Body of a small optical encoder on the back of a motor. Datum: the motor's back face, z rearward.

- Motor: pilot bore 30 H7; four M4 x 20 screws on an 81 circle at 22.5° and every 90°, threads 11.5 deep.
- Two 608 bearings (22 outside, 7 wide), from z 8 and z 16.2, with a wave washer between their outer rings pressing with 30 N.
- A driver 25 mm across turns inside the pilot, up to z 4.1.
- Code disc: 39 across, z 28 to 29, on a shaft with an 11 mm step behind the bearings and a 22 mm flange from z 26 to 28.
- Lamp: 5.4 mm flange at z 12, 4.4 mm hole, 17.5 mm from the axis at 180°, shining rearward.
- Circuit board: 72 across, at z 31.5, three M3 on a 63 circle at 30° and every 120°.
- Up to 100 °C under a cover. 6,000 a year.

Disc, lamp and board must keep their places relative to the bearings, so one stiff cup holds them all. Its walls are small and mostly about 3 mm, up to 5 at the front of the bearing bore, which suits pressure die casting in A380.

The feet, the 29.96 mm pilot and the bearing seat are turned in one chucking, so the encoder's axis follows the motor's. The bore is open at the front, 26 mm to clear the driver and then 22.03. Both bearings enter from there, and the rear one stops on a lip at z 23.2. The extra 0.03 mm is for retaining compound, which sets while the wave washer holds the preload. The lip's 18 mm bore clears the shaft's step.

Four feet outside the 70 mm cup put the screws where a key reaches them with the board in place. Their seats are at z 13, so an M4 x 20 goes 7 mm into the motor. Three bosses in the cup take the board.

The part in FreeCAD (millimetres):

```python
"""Encoder housing."""

import math
import FreeCAD as App
import Part
from FreeCAD import Vector

TIE_ANGLE = 22.5
M4_CLEAR = 4.5
PILOT_PLAY = 0.04
CODER_BEARING = (8, 22, 7)  # 608
CODER_WAVE = (21.6, 17.8, 0.3, 1.2)  # between the encoder's outer rings, 2.06 high when free
CODER_D, CODER_WALL, CODER_FLOOR_Z, CODER_H = 70, 3, 10, 31.5
CODER_PILOT_D, CODER_PILOT_H, CODER_BEARING_Z, CODER_LIP_D, CODER_LIP_T = 30, 3, 8, 18, 2
CODER_MOUTH_D, CODER_MOUTH_Z, CODER_HUB_D = 26, 5, 28
CODER_FOOT_R, CODER_FOOT_D, CODER_FOOT_H = 40.5, 10, 13
BOND_GAP = 0.03  # for the retaining compound round its bearings
CODER_STOCK = 0.6  # machining stock of its pressure die casting
CODER_SPAN = CODER_BEARING[2] + CODER_WAVE[3]
CODER_BACK_Z = CODER_BEARING_Z + CODER_SPAN + CODER_BEARING[2]
CODE_TRACK_R = 17.5
LAMP_FLANGE_D = 5.4
LAMP_HOLE_D = 4.4
LAMP_Z = 12
LAMP_ANGLE = 180
BOARD_SCREW_R = 31.5
BOARD_SCREW_ANGLE = 30


def lean(height, angle):
    return height * math.tan(math.radians(angle))


def polar(shape, radius, count, start):
    """Copies of a shape, spaced evenly on a circle about z."""
    moved = shape.translated(Vector(radius, 0, 0))
    return [moved.rotated(Vector(0, 0, 0), Vector(0, 0, 1), start + k * 360 / count) for k in range(count)]


def turned(points, rounded=(), radius=1):
    """A half section (r, z) revolved about z, with the corners of the listed points rounded."""
    pts = [Vector(r, 0, z) for r, z in points]
    corners = []
    for k, p in enumerate(pts):
        if k not in rounded:
            corners.append([p])
            continue
        a = (pts[k - 1] - p).normalize()
        b = (pts[(k + 1) % len(pts)] - p).normalize()
        half = a.getAngle(b) / 2
        reach = radius / math.tan(half)
        middle = p + (a + b).normalize() * (radius / math.sin(half) - radius)
        corners.append([p + a * reach, middle, p + b * reach])
    edges = []
    for k, corner in enumerate(corners):
        if len(corner) == 3:
            edges.append(Part.Arc(*corner).toShape())
        edges.append(Part.LineSegment(corner[-1], corners[(k + 1) % len(corners)][0]).toShape())
    return Part.Face(Part.Wire(edges)).revolve(Vector(0, 0, 0), Vector(0, 0, 1), 360)


def slot(length, radius, z):
    """The outline of a slot along x, with its outer centre on the z axis."""
    a, b = Vector(-length, -radius, z), Vector(0, -radius, z)
    c, d = Vector(0, radius, z), Vector(-length, radius, z)
    return Part.Wire([
        Part.LineSegment(a, b).toShape(),
        Part.Arc(b, Vector(radius, 0, z), c).toShape(),
        Part.LineSegment(c, d).toShape(),
        Part.Arc(d, Vector(-length - radius, 0, z), a).toShape(),
    ])


def tapped(d, depth):
    """A blind thread, down from the origin, with the drilled room under it."""
    core = TAP_DRILL[d] / 2
    drilled = depth + 2 * PITCH[d]
    return turned([(0, 1), (d / 2, 1), (d / 2, -depth), (core, -depth), (core, -drilled), (0, -drilled - lean(core, 20))])


PITCH = {3: 0.5, 4: 0.7, 5: 0.8, 6: 1, 8: 1.25}
TAP_DRILL = {3: 2.5, 4: 3.3, 5: 4.2, 6: 5, 8: 6.8}
TAP_DEPTH = {3: 8, 4: 11.5, 5: 14.5, 6: 16.5}


def coder_housing_casting():
    r, hub, race, lip = CODER_D / 2, CODER_PILOT_D / 2 + CODER_STOCK, CODER_BEARING[1] / 2 - CODER_STOCK, CODER_LIP_D / 2 - CODER_STOCK
    tip, floor, rim, crown = -CODER_PILOT_H - CODER_STOCK, CODER_FLOOR_Z + CODER_WALL, CODER_H + CODER_STOCK, CODER_BACK_Z + CODER_LIP_T
    mouth, step = CODER_MOUTH_D / 2 - CODER_STOCK, CODER_MOUTH_Z - CODER_STOCK
    body = turned([(mouth + 0.1, tip), (hub - 0.1, tip), (hub + 0.3, CODER_FLOOR_Z), (r, CODER_FLOOR_Z), (r - 0.3, rim), (r - CODER_WALL + 0.3, rim),
                   (r - CODER_WALL - 0.3, floor), (CODER_HUB_D / 2, floor), (CODER_HUB_D / 2 - 0.5, crown), (lip - 0.2, crown), (lip, CODER_BACK_Z - CODER_STOCK),
                   (race - 0.5, CODER_BACK_Z - CODER_STOCK), (race + 0.1, step), (mouth - 0.2, step)], (2, 6, 7), 1.2)
    foot = CODER_FOOT_D / 2
    lug = Part.makeLoft([slot(6, foot, CODER_FLOOR_Z),
                         slot(6, foot - lean(CODER_FOOT_H - CODER_FLOOR_Z, 3), CODER_FOOT_H)], True, True)
    post = Part.makeCone(foot - 0.2, foot - 0.6, CODER_FLOOR_Z + CODER_STOCK, Vector(0, 0, CODER_FLOOR_Z), Vector(0, 0, -1))
    boss = Part.makeCone(3.7, 3.2, rim - floor + 1, Vector(0, 0, floor - 1))
    casting = body.multiFuse(polar(lug, CODER_FOOT_R, 4, TIE_ANGLE)).removeSplitter()
    casting = casting.multiFuse(polar(post, CODER_FOOT_R, 4, TIE_ANGLE)).removeSplitter()
    return casting.multiFuse(polar(boss, BOARD_SCREW_R - 0.3, 3, BOARD_SCREW_ANGLE)).removeSplitter()


def coder_bore():
    mouth, race, lip = CODER_MOUTH_D / 2, (CODER_BEARING[1] + BOND_GAP) / 2, CODER_LIP_D / 2
    return [(mouth + 0.3, -CODER_PILOT_H), (mouth, -CODER_PILOT_H + 0.3), (mouth, CODER_MOUTH_Z), (race + 0.5, CODER_MOUTH_Z), (race, CODER_MOUTH_Z + 0.5),
            (race, CODER_BACK_Z), (lip, CODER_BACK_Z), (lip, CODER_BACK_Z + CODER_LIP_T + 1)]


def coder_pilot():
    r = (CODER_PILOT_D - PILOT_PLAY) / 2
    return [(r - 0.5, -CODER_PILOT_H), (r, -CODER_PILOT_H + 0.5), (r, 0)]


housing = coder_housing_casting()
housing = housing.cut(turned([(0, -CODER_PILOT_H - 2), (CODER_D, -CODER_PILOT_H - 2), (CODER_D, 0), *coder_pilot()[::-1], *coder_bore(), (0, coder_bore()[-1][1])]))
housing = housing.cut(Part.makeBox(2 * CODER_D, 2 * CODER_D, 10, Vector(-CODER_D, -CODER_D, CODER_H)))

tie_hole = Part.makeCylinder(M4_CLEAR / 2, CODER_FOOT_H + 2, Vector(0, 0, -1))
for hole in polar(tie_hole, CODER_FOOT_R, 4, TIE_ANGLE):
    housing = housing.cut(hole)

lamp_flange = Part.makeCylinder(LAMP_FLANGE_D / 2 + 0.05, CODER_WALL, Vector(0, 0, LAMP_Z))
lamp_hole = Part.makeCylinder(LAMP_HOLE_D / 2, CODER_WALL + 1, Vector(0, 0, LAMP_Z - CODER_WALL - 1))
for tool in (lamp_flange, lamp_hole):
    housing = housing.cut(polar(tool, CODE_TRACK_R, 1, LAMP_ANGLE)[0])

board_thread = tapped(3, TAP_DEPTH[3] + 2).translated(Vector(0, 0, CODER_H))
for thread in polar(board_thread, BOARD_SCREW_R, 3, BOARD_SCREW_ANGLE):
    housing = housing.cut(thread)

result = housing.removeSplitter()
Part.show(result)
```
